A desktop robot's body turns on a bearing over a hollow foot; this part closes the foot and carries the bearing, with 15 N of weight, 1.5 N·m of tipping and 0.9 N·m of drive torque. Heights are from the desk, radii from the turning axis: the inner ring (85 mm bore, 13 wide) starts at 20.2; a clamp plate with an 80 mm skirt lands at 29.9 on three 2.9 mm screws at radius 35.2 (10°, 130°, 250°); the foot's wall has radius 59.3 at height 15, and its four 2.9 mm screws come up at height 6, radius 48 (20°, 160°, 245°, 295°); the battery's foam is pressed down to 23.0. Two leads, 4.0 and 3.2 mm thick, rise behind the axis, need a strain relief, and swing 160° each way without bending tighter than 10 mm; we need 10,000 a year, for indoor use.

One moulding can close the foot, hold the ring and guide the leads, so I choose PC-ABS for its toughness. The section steps upward: a 2 mm brim at the foot's wall, a shoulder under the ring, then a drum inside the bore. The drum stands 0.35 mm clear of the ring, because a moulded circle shrinks a little oval. Twelve ribs do the centring, and the ring flattens them by 0.15 mm at the shoulder, so nothing is machined.

The drum's floor is at 23.0, where it presses the foam. Three posts with webs to the drum take the clamp plate. The drive's 0.9 N·m puts only 0.9 / (3 × 0.0352) = 8.5 N on each.

The leads enter through a 28 x 18 mm hole with edges rounded to 0.7 mm, and a cable tie through two slots holds them. They then pass between two half-round horns of 10 mm radius. The gap of 7.6 mm just takes both leads, and each horn sets the bend on its side.

CAD program (FreeCAD, mm):

```python
"""Deck. Closes the foot."""

import math
import FreeCAD as App
import Part
from FreeCAD import Vector

UP = Vector(0, 0, 1)
WALL = 2.2
PLATE = 2.0  # inner mouldings
RIB = 1.3
DRAFT, PIN_DRAFT = 1.0, 0.6
BIG_PILOT = 2.3
BIG_BOSS = 6.0
FOAM_GAP = 1.4
TIE_W = 3.4
TIE_T = 1.6
SLEEVE_D, USB_LEAD_D, LEAD_ROUND = 4.0, 3.2, 0.7  # the two leads that cross the yaw joint, and the radius of the edges that they pass
FOOT_R, FOOT_FLARE, FOOT_BOTTOM, FOOT_TOP = 55.2, 0.42, 1.0, 17.0
FOOT_FLOOR = FOOT_BOTTOM + PLATE
FOOT_SCREW_R, FOOT_SCREW_ANGLES, FOOT_SCREW_SEAT = 48.0, (20, 160, 245, 295), 4.0
CELL_D = 18.6
BEARING_BORE = 85.0
BEARING_W = 13.0
BEARING_Z = 20.2
BEARING_TOP = BEARING_Z + BEARING_W
INNER_SHOULDER = 45.3
SEAT_GAP, SEAT_LEAD, DRUM_INSIDE = 0.35, 0.4, 40.3  # the drum stands clear of the inner ring, even when it shrinks oval
CRUSH_RIBS, CRUSH_D, CRUSH = 12, 1.6, 0.15  # ribs centre the inner ring: how many, how thick, and how far the ring flattens them at its shoulder
DECK_Z, DRUM_TOP, TABLE_Z = FOOT_TOP - PLATE, BEARING_TOP - 0.3, 30.5
WELL_Z = FOOT_FLOOR + CELL_D + FOAM_GAP  # underside of the cable well, over the battery's foam
WELL_FLOOR = WELL_Z + PLATE
WELL_HOLE, WELL_TIE_Y = (-2.0, 26.0, 28.0, 18.0), 13.4  # middle and size
HORN_R, HORN_Y, HORN_H = 10.0, 11.5, 4.8  # two round ribs lead the cables from their tie toward the yaw axis, and set their tightest bend
HORN_X = HORN_R + (SLEEVE_D + USB_LEAD_D) / 2 + 0.2
TABLE_SCREW_R, TABLE_SCREW_ANGLE, TABLE_PAD = 35.2, 10.0, 0.6  # the heads lie flush, over pads that make up the plate's thickness


def slope(degrees):
    return math.tan(math.radians(degrees))


def polar(r, degrees, z=0.0):
    return Vector(r * math.cos(math.radians(degrees)), r * math.sin(math.radians(degrees)), z)


def polygon(points):
    """A flat face with these corners."""
    corners = [Vector(*p) for p in points]
    return Part.Face(Part.makePolygon(corners + corners[:1]))


def peg(at, d, length, draft=PIN_DRAFT):
    """A boss or core pin, d across at its foot, that widens upward."""
    return Part.makeCone(d / 2, d / 2 + length * slope(draft), length, at)


def pilot(at, d, depth):
    """A moulded blind hole, d across at half its depth."""
    return peg(at, d + depth * slope(PIN_DRAFT), depth, -PIN_DRAFT)


def foot_r(z):
    return FOOT_R + FOOT_FLARE * z


FOOT_SCREWS = [polar(FOOT_SCREW_R, a, FOOT_SCREW_SEAT + PLATE) for a in FOOT_SCREW_ANGLES]
TABLE_ANGLES = [TABLE_SCREW_ANGLE + 120 * k for k in range(3)]


def crush_ribs(ring_d, top):
    """Ribs along the drum's seat in the bearing, with a lead-in."""
    r, height = ring_d / 2 - CRUSH_D / 2 + CRUSH, top - BEARING_Z
    # the first rib stands at -x, so that the cone's seam lies inside the drum
    rib = peg(Vector(-r, 0, BEARING_Z), CRUSH_D, height, -PIN_DRAFT)
    rib = rib.makeChamfer(0.3, [e for e in rib.Edges if e.BoundBox.ZMin > top - 0.01])
    return [rib.rotated(Vector(), UP, 360 * k / CRUSH_RIBS) for k in range(CRUSH_RIBS)]


def horn(side):
    """Half a ring on the well's floor, round which the leads bend when the body turns to that side."""
    lean = HORN_H * slope(DRAFT)
    ring = polygon([(0, HORN_R - RIB - lean, 0), (0, HORN_R, 0), (0, HORN_R - lean, HORN_H), (0, HORN_R - RIB, HORN_H)])
    ring = ring.revolve(Vector(), UP, 360)
    ring = ring.makeFillet(0.5, [e for e in ring.Edges if e.BoundBox.ZMin > HORN_H - 0.01])
    # the ends of the half ring have draft too
    x, y, top = -2 * HORN_R, -2 * HORN_R, HORN_H + 1
    half = polygon([(x, y, 0), (x, 0, 0), (x, -top * slope(DRAFT), top), (x, y, top)]).extrude(Vector(4 * HORN_R, 0, 0))
    return ring.common(half).translated(Vector(side * HORN_X, HORN_Y, WELL_FLOOR))


def web(x, z0, z1, length=16.0):
    """The rib that ties a post at x to the wall outside it, RIB thick at z1 and thicker toward z0."""
    half = RIB / 2 + abs(z1 - z0) * slope(PIN_DRAFT)
    end = polygon([(x - 1, -half, z0), (x - 1, half, z0), (x - 1, RIB / 2, z1), (x - 1, -RIB / 2, z1)])
    return end.extrude(Vector(length + 1, 0, 0))


def well_cutter(x, y, width, length, radius):
    """A hole with round corners through the well's floor, with its middle at x, y."""
    box = Part.makeBox(width, length, PLATE, Vector(x - width / 2, y - length / 2, WELL_Z))
    return box.makeFillet(radius, [e for e in box.Edges if e.BoundBox.ZLength > PLATE / 2])


seat, rim = BEARING_BORE / 2 - SEAT_GAP, foot_r(DECK_Z) - WALL - 0.15
inside, step, lean = DRUM_INSIDE, BEARING_Z - PLATE, BEARING_W * slope(PIN_DRAFT)
profile = [(0, WELL_Z), (inside, WELL_Z), (inside + 0.1, step), (INNER_SHOULDER - PLATE, step), (INNER_SHOULDER - PLATE + 0.1, DECK_Z), (rim, DECK_Z), (rim, FOOT_TOP),
           (INNER_SHOULDER + 0.1, FOOT_TOP), (INNER_SHOULDER, BEARING_Z), (seat, BEARING_Z), (seat - lean, DRUM_TOP - SEAT_LEAD), (seat - lean - SEAT_LEAD, DRUM_TOP),
           (inside + 0.1, DRUM_TOP), (inside, WELL_FLOOR), (0, WELL_FLOOR)]
deck = polygon([(x, 0, z) for x, z in profile]).revolve(Vector(), UP, 360)

# cable hole, with round edges above and below
hole_x, hole_y, hole_w, hole_l = WELL_HOLE
deck = deck.cut(well_cutter(hole_x, hole_y, hole_w, hole_l, 6))
hole_edges = [e for e in deck.Edges if e.BoundBox.ZLength < 0.01
              and abs(e.CenterOfMass.x - hole_x) < hole_w / 2 + 0.01
              and abs(e.CenterOfMass.y - hole_y) < hole_l / 2 + 0.01]
deck = deck.makeFillet(LEAD_ROUND, hole_edges)

deck = deck.multiFuse(crush_ribs(BEARING_BORE, DRUM_TOP - SEAT_LEAD - 0.1)).removeSplitter()

# foot screws
deck = deck.multiFuse([peg(p, BIG_BOSS, DECK_Z - FOOT_SCREW_SEAT - PLATE) for p in FOOT_SCREWS]).removeSplitter()
deck = deck.cut([pilot(p, BIG_PILOT, 9) for p in FOOT_SCREWS])

# table screws: a post and its web on the x axis, turned to each place
post_h = TABLE_Z - WELL_FLOOR
post = peg(Vector(TABLE_SCREW_R, 0, TABLE_Z - TABLE_PAD - post_h), BIG_BOSS + 0.4 + 2 * post_h * slope(PIN_DRAFT), post_h, -PIN_DRAFT)
post = post.fuse(web(TABLE_SCREW_R, WELL_Z + 1, TABLE_Z - TABLE_PAD, inside - TABLE_SCREW_R + 0.8)).removeSplitter()
deck = deck.multiFuse([post.rotated(Vector(), UP, a) for a in TABLE_ANGLES]).removeSplitter()
deck = deck.cut([Part.makeCylinder(BIG_PILOT / 2, 10, polar(TABLE_SCREW_R, a, WELL_Z)) for a in TABLE_ANGLES])

# cable ties and horns
deck = deck.cut([well_cutter(side * (HORN_X - HORN_R + TIE_T / 2), WELL_TIE_Y, TIE_T, TIE_W, 0.4) for side in (-1, 1)])
deck = deck.multiFuse([horn(side) for side in (-1, 1)]).removeSplitter()

result = deck
Part.show(result)
```
